The front half of a robot's forearm joins the rear half to the wrist's first reducer and encloses the drive shafts. Distances run forward from the rear half's end face, along the common axis.

- Rear half: 122 mm across, with a recess 100 mm wide and 4 mm deep, eight M8 threads on 60 mm and a 6 mm pin at 42 mm radius.
- Reducer: flange 110 mm across, its rear face at 235 mm; body 90 mm, 14 mm long behind that; twelve M4 screws on 102 mm.
- A sealing disc, 88 mm across and 10 mm thick with an O-ring, starts at 199 mm. Its collar, 80 mm across, reaches on to the reducer's rear end at 221 mm, which keeps it in place. The room ahead of it holds grease, to be renewed from outside at 216 mm, by way of two gaps in the collar's front end.
- Shafts: 32 mm across in all.
- Zeroing: the wrist carries a sprung pin, 57 mm off the axis, that a probe presses into a notch in this part's front rim at 264 mm. Seen from behind with the 6 mm pin on top, the notch is on the left.
- A crash bends it by 2.8 kN m at the rear and 2.0 kN m at 150 mm.
- Low mass matters; splashing coolant.
- 800 a year.

Mass so far out on an arm costs torque at every joint behind it, so this is a thin aluminium casting in A356. It is sand-cast on one core and machined from both ends.

The rear screws sit inside, on a floor 26 mm thick, and are reached from the open front. Their heads span 60 + 13 = 73 mm, which sets the narrowest inside width at 78 mm. Outside, the waist is 92 mm, a wall of 7 mm. There 2.0 kN m gives 2.0 × 10⁶ / 36,900 = 54 MPa.

A spigot centres the rear joint. The shoulder round it stands 0.3 mm clear, so the joint bears on the spigot's face, under the screws. Flange sealant on that face, and under the reducer's flange, keeps the coolant out. The pin's hole is a slot and only fixes the angle.

The front swells to 120 mm round the reducer. Its bore steps from 90 to 88 mm for the sealing disc, with a 20° lead-in that spares the O-ring. Two threaded ports let new grease in and old grease out.

CAD program (build123d, mm):

```python
"""Wrist housing."""

import math
from collections import namedtuple
from build123d import *

WAYS = {"+X": (1, 0, 0), "-X": (-1, 0, 0), "+Y": (0, 1, 0), "-Y": (0, -1, 0), "+Z": (0, 0, 1), "-Z": (0, 0, -1)}
ORIGIN = (0, 0, 0)
PITCH = {3: 0.5, 4: 0.7, 5: 0.8, 6: 1, 8: 1.25, 10: 1.5, 12: 1.75, 16: 2, 20: 2.5}
CLEARANCE = {3: 3.4, 4: 4.5, 5: 5.5, 6: 6.6, 8: 9, 10: 11, 12: 13.5, 16: 18, 20: 22}
DRILL_POINT = 140
PLAY = 0.04
PIN_FLOAT = 0.5  # a register centres each joint; its pin only clocks it, and floats so far each way in a radial slot
Holes = namedtuple("Holes", "kind way points d depth through spot pitch toward", defaults=(None,))
Bore = namedtuple("Bore", "at way d depth lead", defaults=(0,))
Reducer = namedtuple("Reducer", "length nose out_d bore body_d flange_d front back case_pcd case_count case_screw out_pcd out_angles out_screw dowel dowel_r seal")
Notch = namedtuple("Notch", "way start end")


def plane(at=ORIGIN, way="+Z"):
    return Plane(tuple(at), x_dir=(0, 1, 0) if "X" in way else (1, 0, 0), z_dir=WAYS[way])


def place(at=ORIGIN, way="+Z", spin=0):
    return plane(at, way).location * Rot(0, 0, spin)


def polar(r, angle):
    return r * math.cos(math.radians(angle)), r * math.sin(math.radians(angle))


def spaced(count):
    return tuple((k + 0.5) * 360 / count for k in range(count))


def ring(at, way, pcd, angles):
    return [tuple(plane(at, way).from_local_coords(polar(pcd / 2, a))) for a in angles]


def tapped(way, points, size, depth, through=False, pitch=None):
    return Holes("tap", way, points, size, depth, through, None, pitch or PITCH[size])


def clear(way, points, size, depth, spot=None):
    return Holes("drill", way, points, CLEARANCE[size], depth, True, spot, None)


def slotted(way, points, d, toward):
    return Holes("slot", way, points, d, d + 0.5, False, None, None, toward)


def case_ring(unit, at, way):
    return ring(at, way, unit.case_pcd, spaced(unit.case_count))


def gauge_notch(at, way, distance, along, length):
    """The notch that takes the zeroing pin: its middle lies distance behind at, and it opens toward way."""
    middle, half = Vector(at) - Vector(WAYS[way]) * distance, Vector(along).normalized() * (length / 2)
    return Notch(way, tuple(middle - half), tuple(middle + half))


FOREARM_L = 860
WAVE25 = Reducer(46, 3, 72, 42, 90, 110, 20, 32, 102, 12, 4, 52, spaced(12), 5, 3, 32, (84, 6))
END_PLAY = 0.1
PLUG, PLUG_PITCH = 8, 1  # DIN 906 oil plugs
NOTCH_DEPTH = 1.5
ARM_FRONT = 445
SEAM_R = 61
SEAM_PCD, SEAM_PILOT, SEAM_BORE, SEAM_PIN = 60, 100, 40, (0, 42)
A4_OUTPUT = -148  # from the wrist centre
HOUSING_L = FOREARM_L + A4_OUTPUT - ARM_FRONT - 3
HOUSING_SEAT, HOUSING_FLOOR = HOUSING_L + 3 - WAVE25.back, 22
SEAM_CHAMFER = 1.5
SEAM_RELIEF = 0.3  # the shoulder stands clear, so that only the spigot's face, under the screws, bears
HOUSING_SKIN = [(0, -4), (SEAM_PILOT / 2 - 1, -4), (SEAM_PILOT / 2 - PLAY, -3), (SEAM_PILOT / 2 - PLAY, SEAM_RELIEF), (SEAM_R - SEAM_CHAMFER + SEAM_RELIEF, SEAM_RELIEF), (SEAM_R, SEAM_CHAMFER),
                (59, 36, 200), (46, 128, 150), (46, 166, 60), (60, 212, 50), (60, HOUSING_L - 14, 40), (58.5, HOUSING_L), (0, HOUSING_L)]
HOUSING_HOLLOW = [(0, HOUSING_FLOOR), (50, HOUSING_FLOOR, 6), (39, 122, 100), (39, 176, 40), (41, 198), (41, HOUSING_SEAT), (0, HOUSING_SEAT)]
SEAL_PLATE_D = 88
SEAL_PLATE_H = 22
SEAL_PLATE_SEAT = 10
REDUCER_END = HOUSING_SEAT + WAVE25.back - WAVE25.length
SEAL_PLATE_AT = REDUCER_END - END_PLAY - SEAL_PLATE_H
RING_LEAD, RING_LEAD_ANGLE, RING_LEAD_R = 2, 20, 2  # the bore's lead-in for the plate's O-ring, ISO 3601-2
HOUSING_BORES = [Bore((0, 0, HOUSING_L), "+Z", WAVE25.flange_d + 1, HOUSING_L - HOUSING_SEAT), Bore((0, 0, HOUSING_SEAT), "+Z", WAVE25.body_d, HOUSING_SEAT - SEAL_PLATE_AT - SEAL_PLATE_SEAT, 0.8),
                 Bore((0, 0, SEAL_PLATE_AT + SEAL_PLATE_SEAT), "+Z", SEAL_PLATE_D, SEAL_PLATE_SEAT), Bore((0, 0, -4), "-Z", SEAM_BORE, HOUSING_FLOOR + 5)]
SEAM_HOLES = clear("+Z", ring((0, 0, HOUSING_FLOOR - 2), "+Z", SEAM_PCD, spaced(8)), 8, HOUSING_FLOOR + 2, (18, 2))
A4_PLUGS = [tapped(way, [tuple(60 * v for v in WAYS[way][:2]) + (REDUCER_END - 5,)], PLUG, 17, True, PLUG_PITCH) for way in ("-X", "-Y")]  # grease ports
A4_GAUGE_R = 57
A4_NOTCH = gauge_notch((A4_GAUGE_R, 0, HOUSING_L), "+Z", 0, WAYS["+X"], 10)  # in the rim
HOUSING_HOLES = [SEAM_HOLES, tapped("+Z", case_ring(WAVE25, (0, 0, HOUSING_SEAT), "+Z"), WAVE25.case_screw, 10), slotted("-Z", [(*SEAM_PIN, -4)], 6, (0, 0, -4)), *A4_PLUGS]


def rounded(points, on=Plane.XY, radius=0):
    """A sketch through the corners (u, v) or (u, v, radius)."""
    with BuildSketch(on) as sketch:
        with BuildLine():
            Polyline([p[:2] for p in points], close=True)
        make_face()
        for u, v, r in [(*p, radius)[:3] for p in points]:
            if r:
                fillet(sketch.vertices().sort_by_distance((u, v, 0))[0], r)
    return sketch.sketch


def revolved(profile, at=ORIGIN, way="+Z"):
    """The profile (r, z) or (r, z, radius) turned about way."""
    on = plane(at, way)
    with BuildPart() as solid:
        revolve(rounded(profile, Plane(on.origin, x_dir=on.x_dir, z_dir=-on.y_dir)), Axis(on.origin, on.z_dir))
    return solid.part


def pilot_drill(holes):
    """Diameter and full depth of the drill that goes before a tap or reamer."""
    if holes.kind == "tap":
        return round(holes.d - holes.pitch + 0.01, 1), holes.depth + 2 * holes.pitch
    return (holes.d - 0.2, holes.depth + 0.5) if holes.kind == "ream" else (holes.d, holes.depth)


def pin_slot(holes, point):
    """As wide as its pin, H7."""
    with BuildPart() as solid:
        with BuildSketch(Plane(point, x_dir=Vector(holes.toward) - Vector(point), z_dir=WAYS[holes.way]).offset(-holes.depth)):
            SlotCenterToCenter(2 * PIN_FLOAT, holes.d)
        extrude(amount=holes.depth + 0.5)
    return solid.part


def drilled(*sets):
    """What drills, taps, reamers, counterbores and slot mills take away."""
    out = []
    for holes in sets:
        if holes.kind == "slot":
            out += [pin_slot(holes, p) for p in holes.points]
            continue
        r, (drill, deep) = holes.d / 2, pilot_drill(holes)
        mouth = [(0, holes.spot[1] + 1), (holes.spot[0] / 2, holes.spot[1] + 1), (holes.spot[0] / 2, 0), (r, 0)] if holes.spot else [(0, 0.5), (r, 0.5)]
        tip = deep + drill / 2 / math.tan(math.radians(DRILL_POINT / 2))
        end = [(r, -holes.depth - 0.5), (0, -holes.depth - 0.5)] if holes.through else [(r, -holes.depth), (drill / 2, -holes.depth), (drill / 2, -deep), (0, -tip)]
        tool = revolved(mouth + end)
        out += [place(p, holes.way) * tool for p in holes.points]
    return out


def bored(bore):
    """A seat with its lead-in."""
    r = bore.d / 2
    mouth = [(r + bore.lead, 0.5), (r + bore.lead, 0), (r, -bore.lead)] if bore.lead else [(r, 0.5)]
    return revolved([(0, 0.5), *mouth, (r, -bore.depth), (0, -bore.depth)], bore.at, bore.way)


def ring_lead(bore):
    """The cone that eases an O-ring into a bore, and runs into it on a radius."""
    r = bore.d / 2
    mouth = r + RING_LEAD * math.tan(math.radians(RING_LEAD_ANGLE))
    return revolved([(0, 0.5), (mouth, 0.5), (mouth, 0), (r, -RING_LEAD, RING_LEAD_R), (r, -bore.depth), (0, -bore.depth)], bore.at, bore.way)


def notched(notch):
    """What a pointed cutter takes away along a notch."""
    start, end, up = Vector(notch.start), Vector(notch.end), Vector(WAYS[notch.way])
    with BuildPart() as solid:
        for rise in (0.05, 2 * NOTCH_DEPTH):
            with BuildSketch(Plane((start + end) / 2 + up * (rise - NOTCH_DEPTH), x_dir=end - start, z_dir=up)):
                SlotCenterToCenter((end - start).length, 2 * rise)
        loft(ruled=True)
    return solid.part


def machine(bores=(), holes=(), notches=()):
    """Cuts seats, holes and notches into the part that is being built."""
    for bore in bores:
        add(bored(bore), mode=Mode.SUBTRACT)
    if holes:
        add(drilled(*holes), mode=Mode.SUBTRACT)
    for notch in notches:
        add(notched(notch), mode=Mode.SUBTRACT)


with BuildPart() as part:
    add(revolved(HOUSING_SKIN))
    add(revolved(HOUSING_HOLLOW), mode=Mode.SUBTRACT)
    machine(HOUSING_BORES, HOUSING_HOLES, [A4_NOTCH])
    add(ring_lead(HOUSING_BORES[2]), mode=Mode.SUBTRACT)

result = part.part
```
